A drone is switched on and off with one thumb button on its back, held for a second. Design the button; heights are in mm above the drone's belly.
- Below it: a tactile switch, 3.5 N, 0.25 travel, with a 3.5 mm plunger whose top rests at z = 28.
- Around it: a round guide in the shell, 11.1 across at the top and 11.3 at its foot, z = 38.5. At the foot, on the left and right, are two notches 3.2 wide that reach up to z = 40.
- The shell's surface is at z = 48.8 over the button's centre and falls 3.5° toward the tail.
- It is fitted from outside, into a closed shell. It must not turn, fall out or hold the switch down.
- The user should know it by touch.
- Yearly need: 100,000.

Since the shell is already closed, the button has to lock itself in. Injection-moulded ABS gives the cap, springs and stem in one piece.

The cap is 10.6 mm across, with 0.25 mm of play all round at the top, and its face leans 3.5° to lie flush. Two legs, 3 mm wide and 6.9 mm long, are slit free from the skirt and end in barbs. The barbs bend in by about 0.4 mm on the way down: 1.5 × 1.0 × 0.4 / 6.9² = 1.3% strain, which ABS takes. They spring into the notches, which also stop the button turning.

The barbs stop 0.4 mm short of the notches' tops, so tolerances can't pull the button down onto the switch.

A cross-shaped stem reaches z = 28. It tapers from 5.8 to 4.6 mm across, for draft. A power mark 0.2 mm deep is there for the thumb.

The model, in FreeCAD:

```python
"""Power button. Pushed into the closed shell from outside, until its two barbs spring into the collar's notches, which also clock it."""

import math
import FreeCAD as App
import Part
from FreeCAD import Vector

SHUT_OFF = 3                    # lean of a window's edges, where the halves of the mould shut on each other
BUTTON_D = 10.6
BUTTON_TOP = 48.8
BUTTON_LEAN = 3.5
BUTTON_PLAY = 0.4               # over its barbs, so that no stack of tolerances holds the switch down
CATCH_Z = 40
BUTTON_LEG, BUTTON_BARB = (3, 46), 0.65            # spring legs in the button's skirt: wide, z of the root
BUTTON_SLIT = 1.8               # beside each leg, at its foot
BOARD_Z = 22
BOARD_T = 1
SWITCH_H = 5


def pin(x, y, d, z0, z1, draft):
    """A round boss or core pin, d across at z0, that tapers toward z1."""
    length = abs(z1 - z0)
    return Part.makeCone(d / 2, d / 2 - length * math.tan(math.radians(draft)), length, Vector(x, y, z0), Vector(0, 0, z1 - z0))


def rectangle(x, y, width, depth, z):
    """A rectangular wire, centred on x, y."""
    corners = [(-1, -1), (1, -1), (1, 1), (-1, 1), (-1, -1)]
    return Part.makePolygon([Vector(x + i * width / 2, y + j * depth / 2, z) for i, j in corners])


def pad(x, y, size, z0, z1, draft):
    """A rib, pad or pocket of that size at z0, that tapers toward z1."""
    inset = 2 * abs(z1 - z0) * math.tan(math.radians(draft))
    return Part.makeLoft([rectangle(x, y, size[0], size[1], z0), rectangle(x, y, size[0] - inset, size[1] - inset, z1)], True, True)


def turned(points):
    """The outline (r, z), revolved about z."""
    outline = Part.makePolygon([Vector(r, 0, z) for r, z in points + points[:1]])
    return Part.Face(outline).revolve(Vector(0, 0, 0), Vector(0, 0, 1), 360)


BARB_Z = CATCH_Z - BUTTON_PLAY
SKIRT_Z = BARB_Z - 0.5


def button_slits():
    return [pad(side * (BUTTON_LEG[0] + BUTTON_SLIT) / 2, way * (BUTTON_D / 2 - 0.5), (BUTTON_SLIT, 4.2), SKIRT_Z, BUTTON_LEG[1], SHUT_OFF) for side in (-1, 1) for way in (-1, 1)]


face = App.Placement(Vector(0, 0, BUTTON_TOP), App.Rotation(Vector(0, 1, 0), BUTTON_LEAN))
r = BUTTON_D / 2
button = pin(0, 0, BUTTON_D, BUTTON_TOP + 1, SKIRT_Z, -0.5)
button = button.cut(Part.makeBox(20, 20, 5, Vector(-10, -10, 0)).transformed(face.toMatrix()))
button = button.cut(pin(0, 0, BUTTON_D - 1.8, SKIRT_Z, BUTTON_TOP - 1.5, 0.5))
for slit in button_slits():
    button = button.cut(slit)

# The barbs, and a cross-ribbed stem that stands on the switch's plunger
barb = turned([(r - 0.9, SKIRT_Z), (r - 0.85, SKIRT_Z - 1.3), (r - 0.1, SKIRT_Z - 1.3), (r + BUTTON_BARB, SKIRT_Z), (r + BUTTON_BARB, BARB_Z), (r - 0.5, BARB_Z)])
barbs = barb.common(Part.makeBox(BUTTON_LEG[0], 40, BUTTON_TOP, Vector(-BUTTON_LEG[0] / 2, -20, 0)))
root, foot = BUTTON_TOP - 1.4, BOARD_Z + BOARD_T + SWITCH_H
ribs = [
    Part.makeLoft([rectangle(0, 0, 4.6, 1.05, foot), rectangle(0, 0, 5.8, 1.4, root)], True, True),
    Part.makeLoft([rectangle(0, 0, 1.05, 4.6, foot), rectangle(0, 0, 1.4, 5.8, root)], True, True),
]
button = button.fuse(barbs).fuse(ribs[0]).fuse(ribs[1]).removeSplitter()

# The open ring and bar that a finger feels
outer, inner = -math.sqrt(3.7**2 - 1.5**2), -math.sqrt(3.2**2 - 1.5**2)
ring = Part.Wire([
    Part.Arc(Vector(outer, -1.5, 0), Vector(3.7, 0, 0), Vector(outer, 1.5, 0)).toShape(),
    Part.LineSegment(Vector(outer, 1.5, 0), Vector(inner, 1.5, 0)).toShape(),
    Part.Arc(Vector(inner, 1.5, 0), Vector(3.2, 0, 0), Vector(inner, -1.5, 0)).toShape(),
    Part.LineSegment(Vector(inner, -1.5, 0), Vector(outer, -1.5, 0)).toShape(),
])
left, right = -1.4 - 4.4 / 2, -1.4 + 4.4 / 2
bar = Part.Wire([
    Part.LineSegment(Vector(left + 0.25, -0.25, 0), Vector(right - 0.25, -0.25, 0)).toShape(),
    Part.Arc(Vector(right - 0.25, -0.25, 0), Vector(right, 0, 0), Vector(right - 0.25, 0.25, 0)).toShape(),
    Part.LineSegment(Vector(right - 0.25, 0.25, 0), Vector(left + 0.25, 0.25, 0)).toShape(),
    Part.Arc(Vector(left + 0.25, 0.25, 0), Vector(left, 0, 0), Vector(left + 0.25, -0.25, 0)).toShape(),
])
for outline in (ring, bar):
    button = button.cut(Part.Face(outline).transformed(face.toMatrix()).extrude(Vector(0, 0, -0.2)))

result = button
Part.show(result)
```
